This block holds the top of a vertical ball screw in a dosing pump, and the motor above it. Measure from the screw axis and the block's top face. Two stacked 8 × 22 × 7 mm bearings must end 0.3 mm above the top, where a 28 mm square cap clamps them by M3 screws on a 20 mm square. The motor's M5 screws arrive on a 47.14 mm square. A vertical plate stands 30 mm behind the axis, with M5 clearance holes 12 mm to each side and a 4 mm pin between them, all 10 mm down. The carriage stops against the underside, 20 mm down. A 32 mm wide arm slides past, 17 to 25 mm in front of the axis, with a 34 mm wide cap from 30 mm on; a fin passes 30 mm to one side. Screw thrust reaches 650 N upward and motor torque 1.2 N·m. 200 a year.

The thrust acts 30 mm from the mounting plate, so the block must resist 650 N × 30 mm = 19.5 N·m. Tipping about its top edge, 10 mm above the two M5 screws, it loads each with about 975 N, which 12 mm of thread in 6061 carries easily. I mill it from a solid block, because one piece then holds the bearings, the motor and the stop square to each other.

The bearing seat is 13.7 mm deep for 14 mm of bearings, so the cap clamps the outer rings. Below it, a 17 mm hole clears the screw and leaves a shoulder 6.3 mm thick.

The motor's front screws need metal on both sides of the passing arm. So the front splits into two ears with a 36 mm gap, which leaves 2 mm on each side of the arm, and 0.76 mm where its back corners pass the 5 mm radii in the gap's corners. The ears end 29 mm in front of the axis, and the sides lie 29 mm out, each 1 mm short of what moves past.

The model, in build123d:

```python
"""Thrust block. The origin is on the screw axis at the underside, so the top face is at z = 20; x runs back toward the plate."""

import math
from dataclasses import dataclass
from build123d import *

DOWN = (0, 0, -1)
TO_FRONT = (-1, 0, 0)
ON, UNDER = (Align.CENTER, Align.CENTER, Align.MIN), (Align.CENTER, Align.CENTER, Align.MAX)
PITCH = {2.5: 0.45, 3: 0.5, 4: 0.7, 5: 0.8, 6: 1, 8: 1.25}
POINT = math.tan(math.radians(20))  # height of a 140 degree drill point, for each mm of radius
LEAD_IN = 0.5  # chamfer at the mouth of every reamed or bored hole


@dataclass(frozen=True)
class Holes:
    """Like holes: their mouths, the way they go in, and their size."""
    name: str
    spots: list
    into: tuple
    d: float
    depth: float
    kind: str = "drilled"  # or tapped, reamed, bored, flat
    blind: bool = False
    sink: tuple = (0, 0)  # counterbore, diameter and depth
    pitch: float = 0
    run_on: float = 0  # how much further the first drill goes
    cone: float = 0  # diameter of a 90 degree countersink

    @property
    def pilot(self):
        return {"tapped": round(self.d - self.pitch + 0.01, 1), "reamed": round(self.d - 0.2, 1)}.get(self.kind, self.d)


def tapped(name, spots, into, m, depth, blind=True, pitch=None, run_on=None, sink=(0, 0)):
    pitch = pitch or PITCH[m]
    return Holes(name, spots, into, m, depth, "tapped", blind, sink, pitch, run_on or 3 * pitch)


def reamed(name, spots, into, d, depth, blind=True):
    return Holes(name, spots, into, d, depth, "reamed", blind, run_on=0.6)


def bored(name, spots, into, d, depth, blind=True):
    return Holes(name, spots, into, d, depth, "bored", blind)


def mouths(holes, down=0):
    """A place in each hole, with z pointing out of it."""
    return [Location(Plane(Vector(spot) + Vector(holes.into) * down, z_dir=-Vector(holes.into))) for spot in holes.spots]


def drill(*groups):
    """Cuts these holes in the part that is being built."""
    for holes in groups:
        with Locations(*mouths(holes)):
            Cylinder(holes.d / 2, holes.depth, align=UNDER, mode=Mode.SUBTRACT)
            if holes.sink[1]:
                Cylinder(holes.sink[0] / 2, holes.sink[1], align=UNDER, mode=Mode.SUBTRACT)
            if holes.cone:
                Cone(holes.d / 2, holes.cone / 2, (holes.cone - holes.d) / 2, align=UNDER, mode=Mode.SUBTRACT)
            if holes.kind in ("reamed", "bored"):
                Cone(holes.d / 2, holes.d / 2 + LEAD_IN, LEAD_IN, align=UNDER, mode=Mode.SUBTRACT)
        if holes.blind and holes.kind not in ("bored", "flat"):
            radius = holes.pilot / 2
            with Locations(*mouths(holes, holes.depth + holes.run_on)):
                Cone(0, radius, radius * POINT, align=UNDER, mode=Mode.SUBTRACT)
                if holes.run_on:
                    Cylinder(radius, holes.run_on, align=ON, mode=Mode.SUBTRACT)


def square(half):
    return [(a * half, b * half) for a, b in ((-1, -1), (1, -1), (1, 1), (-1, 1))]


def both_sides(half):
    """An outline that is symmetric about v = 0, from its one half."""
    return half + [(u, -v, *radius) for u, v, *radius in reversed(half)]


def outline(corners):
    """The face within these corners."""
    if sum(a[0] * b[1] - a[1] * b[0] for a, b in zip(corners, corners[1:] + corners[:1])) < 0:
        corners = corners[::-1]
    with BuildSketch() as shape:
        Polygon(*[corner[:2] for corner in corners], align=None)
        for u, v, *radius in corners:
            if any(radius):
                fillet(shape.vertices().sort_by_distance((u, v, 0))[0], radius[0])
    return shape.sketch


DOWEL_D, DOWEL_L = 4, 16
DOWEL_SLIP = DOWEL_D + 0.02
SCREW_OFF_PLATE = 30
BEARING_D, BEARING_W = 22, 7  # 708A, at the screw
PROUD = 0.3  # the outer rings stand out of their seat by more than their width varies, so that the cap clamps them
CAP_SCREW = 10
CAP_BORE = 17
NEMA23 = dict(side=56.4, length=56, pitch=47.14, pilot=38.1, boss=1.6, shaft=8, reach=21, front=5, rear=14)
THRUST_H = 20
MOTOR_BOLTS = square(NEMA23["pitch"] / 2)
BLOCK_SCREW_Y = (-12, 12)


def block_fixing(z):
    """Holes for two screws and a dowel, in the back face that meets the vertical plate."""
    return [tapped("screws", [(SCREW_OFF_PLATE, y, z) for y in BLOCK_SCREW_Y], TO_FRONT, 5, 12), reamed("dowel", [(SCREW_OFF_PLATE, 0, z)], TO_FRONT, DOWEL_SLIP, DOWEL_L / 2 + 1)]


THRUST_HALF = 29
THRUST_FRONT = -15
THRUST_GAP = 18
THRUST_BLOCK = both_sides([(THRUST_FRONT, -THRUST_GAP, 5), (-THRUST_HALF, -THRUST_GAP, 2), (-THRUST_HALF, -THRUST_HALF, 3), (SCREW_OFF_PLATE, -THRUST_HALF, 1)])
THRUST_BLOCK_HOLES = [Holes("screw", [(0, 0, THRUST_H)], DOWN, CAP_BORE, THRUST_H), bored("bearing seat", [(0, 0, THRUST_H)], DOWN, BEARING_D, 2 * BEARING_W - PROUD),
                      tapped("cap screws", [(x, y, THRUST_H) for x, y in square(CAP_SCREW)], DOWN, 3, 6),
                      tapped("motor screws", [(x, y, THRUST_H) for x, y in MOTOR_BOLTS], DOWN, 5, 12), *block_fixing(THRUST_H / 2)]

with BuildPart() as block:
    extrude(outline(THRUST_BLOCK), THRUST_H)
    drill(*THRUST_BLOCK_HOLES)

result = block.part
```
